Sheets for the core of a six-pole permanent-magnet rotor, 54 mm long, 3000 rpm, 50 N m peak.

- Shaft seat 40.06 mm. Two opposite 8 mm keys stand 3 mm proud of it.
- Magnets: arcs of 50° with an inner radius of 43.54, six round the core, glued on. They must not creep round it.
- The core is three equal packs. Each carries its own row of magnets, turned 3.33° from the row before, to smooth the torque. All three packs sit on the same two keys.
- The core's inertia may be 20 kg cm² at most.
- The stator's sheets, 0.5 mm M400-50A, have a 97 mm bore. No second strip or large press tool may be bought.

648,000 sheets a year; one shape for all packs is wanted.

One sheet can serve all three packs if it carries three pairs of keyways. Pairs only 3.33° apart would run into each other, so each lies one pole further: 60 + 3.33 = 63.33°. Two 2.5 mm holes on radius 28 mark the first pair. Both stand 10° off its centre line, toward the second pair, so they show the assembler which that is, and the pack's face too. On the centre line they would leave a pack looking the same either way up, while its next pairs lie 63.33° to one side of the first and 53.33° to the other. Put on upside down, a second or third pack would carry its row 10° out of place. Each pack goes on with the holes clockwise of the first pair, seen from the end it comes from. The holes keep 2.6 mm of iron to the nearest 15 mm hole.

The sheet is 0.5 mm M400-50A, punched from the bore's waste. It is 87 across, with six ribs 0.8 high. They are 7.3 wide in the 7.6 mm between magnets, so they stop them from creeping.

A core without holes would have 22 kg cm². Six 15 mm holes on radius 32.5 take off 4.7 and bring it to about 17. They lie under the magnets' middles, where the least flux runs round the core. The bore is 40, a press fit on the shaft. The keyways are 3.3 deep and 8.1 wide, which clears the keys.

The part in build123d (millimetres):

```python
"""Rotor lamination."""

import math
from build123d import *

SHEET = 0.5
POLES = 6
SLOTS = 36
SLOT_ANGLE = 360 / SLOTS
CORE_D, CORE_BORE, CORE_HOLE_D, CORE_HOLE_R = 87, 40, 15, 32.5
MARK_D, MARK_R, MARK_TURN = 2.5, 28, 10  # index holes beside the first pair of keyways, turned toward the second: they show a pack's face
MAGNET_ROWS = 3
ROW_SKEW = SLOT_ANGLE / MAGNET_ROWS
NIB_W, NIB_H = 7.3, 0.8  # ribs between the magnets
KEY_W = 8
KEY_CORE_DEPTH = 3.3
KEY_PLAY = 0.1
KEY_TURNS = (90, 270)  # two keys, for balance
ROW_TURN = 360 / POLES + ROW_SKEW  # each pack sits on the next pair of keyways


def polar(radius, angle):
    return radius * math.cos(math.radians(angle)), radius * math.sin(math.radians(angle))


CORE_HOLES = [polar(CORE_HOLE_R, k * 360 / POLES) for k in range(POLES)]
MARKS = [polar(MARK_R, a - MARK_TURN) for a in KEY_TURNS]


def core_notches():
    """A pair of keyways for each row of magnets: they set the skew, and carry the torque if the press fit gives."""
    with BuildSketch() as notches:
        for row in range(MAGNET_ROWS):
            with PolarLocations(CORE_BORE / 2, len(KEY_TURNS), KEY_TURNS[0] - row * ROW_TURN):
                RectangleRounded(2 * KEY_CORE_DEPTH, KEY_W + KEY_PLAY, 0.4)
    return notches.sketch


with BuildPart() as sheet:
    with BuildSketch():
        Circle(CORE_D / 2)
        with PolarLocations(CORE_D / 2 - NIB_H, POLES, 180 / POLES):
            RectangleRounded(4 * NIB_H, NIB_W, 0.3)
        Circle(CORE_BORE / 2, mode=Mode.SUBTRACT)
        add(core_notches(), mode=Mode.SUBTRACT)
        with Locations(*CORE_HOLES):
            Circle(CORE_HOLE_D / 2, mode=Mode.SUBTRACT)  # less inertia
        with Locations(*MARKS):
            Circle(MARK_D / 2, mode=Mode.SUBTRACT)
    extrude(amount=SHEET)

result = sheet.part
```
